Thirty a year are needed of the shell round a hand-wound cord spool, worn on the forearm. Heights count from the cuff's face. A reel base, 45 mm across, ends at 7.2 mm. It has 2.5 mm pegs, 2 mm high, at 65° and 115° on a 19.2 mm radius. Its 2.2 mm tapping screws come up at 0°, 180° and 270° on the same radius and reach 15.5 mm. On its two ears, at 41° and 139° on a 26.7 mm radius, stand the 5.6 mm heads of M3 screws, up to 9.6 mm high, which are driven from above with this part in place. The spool is 32 mm across up to 19.5 mm, then has a 28 mm hub that must turn in this part and stick out at the top. A 44 mm thrust washer lies on top at 26 mm. Two hoses of 6.4 mm enter radially at 42° and 132°, 13.6 mm up, each with a cord pulling 15 N, or 100 N in a tug. A 3 mm ball's spring, on a 19 mm radius at 90°, pushes up against this part at 13.4 mm.

The spool needs a bearing near its top and a close shell that keeps the cords on the drum. A PETG print gives both in one piece.

The bore is 32.6 mm, 0.3 mm clear all round, in a 45 mm body. The wall of 6.2 mm leaves 2 mm or more on each side of the screws' 1.7 mm pilot holes. The deck from 19.8 to 26 mm has a 28.3 mm hole as the hub's bearing, 6.2 mm long. In a tug the two cords, 90° apart, pull with about 140 N together, and this bearing takes only part of it.

Each hose sits 5.7 mm deep in a boss with a slanted top. The bosses end 23.7 mm out. That is 0.2 mm short of the M3 head at 41°, but the one at 139° lies 7.1° off its hose and comes in to 26.73 × cos 7.1° − 2.8 = 23.72 mm, so only 0.02 mm is left. A print's error closes that, and the head can catch on the boss on its way down. TUBE_BOSS_R must come down to 23.2 mm, which leaves 0.5 mm there and still holds 5.2 mm of hose. The peg holes have 0.3 mm of play, to keep this bearing in line with the base. It prints deck down, so the big bore is open at the top.

The model, in build123d:

```python
"""Reel housing."""

import math
from build123d import *

DOWN = (Align.CENTER, Align.CENTER, Align.MAX)
CUT = Mode.SUBTRACT
SMALL_PILOT = 1.7
PEG_D, PEG_H = 2.5, 2
PLAY = 0.3
SLIDE = 0.4
LEAD_IN = 0.4
TUBE_D, TUBE_BORE = 6.4, 4.3  # 1/4 inch PVC hose
REEL_D, REEL_BASE_H, HOUSING_TOP, HOUSING_BORE = 45, 7.2, 26, 32.6
HOUSING_SCREW_R = 19.2
HOUSING_PEGS = (65, 115)
HOUSING_SCREW_ANGLES = (0, 180, 270)
TUBE_ANGLES, TUBE_H, TUBE_SEAT, TUBE_BOSS_R, TUBE_BOSS_W = {-1: 132, 1: 42}, 13.6, 18, 23.7, 10
DECK_Z = 19.8
HUB_D = 28
CAM_Z = 0
CAM_T = 3.5
BALL_D, DIMPLE_DEPTH, DIMPLE_SLOPE = 3, 1, 35
BALL_WIRE, BALL_SPRING_L = 0.45, 8
BALL_OUT = BALL_D / 2 / math.cos(math.radians(DIMPLE_SLOPE)) - DIMPLE_DEPTH  # from the dimpled face to the seated ball's centre
BALL_SPRING_AT = math.sqrt((BALL_D / 2) ** 2 - (BALL_D / 2 - BALL_WIRE) ** 2)
DETENT_R, DETENT_ANGLE = 19, 90
FLIP = Rot(180, 0, 0)
TO_NEAR = Rot(90, 0, 0)
TO_REAR = Rot(0, 90, 0)
DETENT_BALL = Rot(0, 0, DETENT_ANGLE) * Pos(DETENT_R, 0, CAM_Z + CAM_T + BALL_OUT)


def polar(r, angle):
    return r * math.cos(math.radians(angle)), r * math.sin(math.radians(angle))


def bore(d, depth, lead=LEAD_IN):
    """The room of a hole that goes down from z = 0, with a lead-in at its mouth."""
    with BuildPart(mode=Mode.PRIVATE) as hole:
        with BuildSketch(Plane.XZ):
            Polygon((0, 0), (0, -depth), (d / 2, -depth), (d / 2, -lead), (d / 2 + lead, 0), align=None)
        revolve(axis=Axis.Z)
    return hole.part


def ball_hole():
    """The room of a ball and its spring, from the ball's centre along z."""
    with BuildPart(mode=Mode.PRIVATE) as hole:
        with Locations((0, 0, BALL_SPRING_AT + BALL_SPRING_L)):
            Cylinder((BALL_D + SLIDE) / 2, BALL_SPRING_AT + BALL_SPRING_L + BALL_OUT, align=DOWN)
    return hole.part


with BuildPart() as housing:
    with BuildSketch(Plane.XY.offset(REEL_BASE_H)):
        Circle(REEL_D / 2)
    extrude(amount=HOUSING_TOP - REEL_BASE_H)
    chamfer(housing.edges().sort_by(Axis.Z)[-1], LEAD_IN)
    for angle in TUBE_ANGLES.values():  # bosses for the tubes
        with BuildSketch(Plane(Rot(0, 0, angle) * TO_NEAR)):
            low, high = TUBE_H - TUBE_BOSS_W / 2, TUBE_H + TUBE_BOSS_W / 2
            Polygon((TUBE_SEAT, low), (TUBE_BOSS_R, low), (TUBE_BOSS_R, high), (TUBE_SEAT, high + TUBE_BOSS_R - TUBE_SEAT), align=None)
        extrude(amount=TUBE_BOSS_W / 2, both=True)
    with Locations(Pos(0, 0, REEL_BASE_H) * FLIP):
        add(bore(HOUSING_BORE, DECK_Z - REEL_BASE_H), mode=CUT)
    with Locations(Pos(0, 0, DECK_Z) * FLIP):  # the spool's upper bearing
        add(bore(HUB_D + PLAY, HOUSING_TOP - DECK_Z), mode=CUT)
    with Locations(DETENT_BALL):
        add(ball_hole(), mode=CUT)
    with Locations(*[Rot(0, 0, a) * Pos(TUBE_BOSS_R, 0, TUBE_H) * TO_REAR for a in TUBE_ANGLES.values()]):
        add(bore(TUBE_D + 0.1, TUBE_BOSS_R - TUBE_SEAT), mode=CUT)
        Cylinder(TUBE_BORE / 2, 12, align=DOWN, mode=CUT)
    with Locations(*[Pos(*polar(HOUSING_SCREW_R, a), REEL_BASE_H) * FLIP for a in HOUSING_SCREW_ANGLES]):
        add(bore(SMALL_PILOT, 10, 0.3), mode=CUT)
    with Locations(*[Pos(*polar(HOUSING_SCREW_R, a), REEL_BASE_H) * FLIP for a in HOUSING_PEGS]):
        add(bore(PEG_D + PLAY, PEG_H + 0.6, 0.3), mode=CUT)

result = housing.part
```
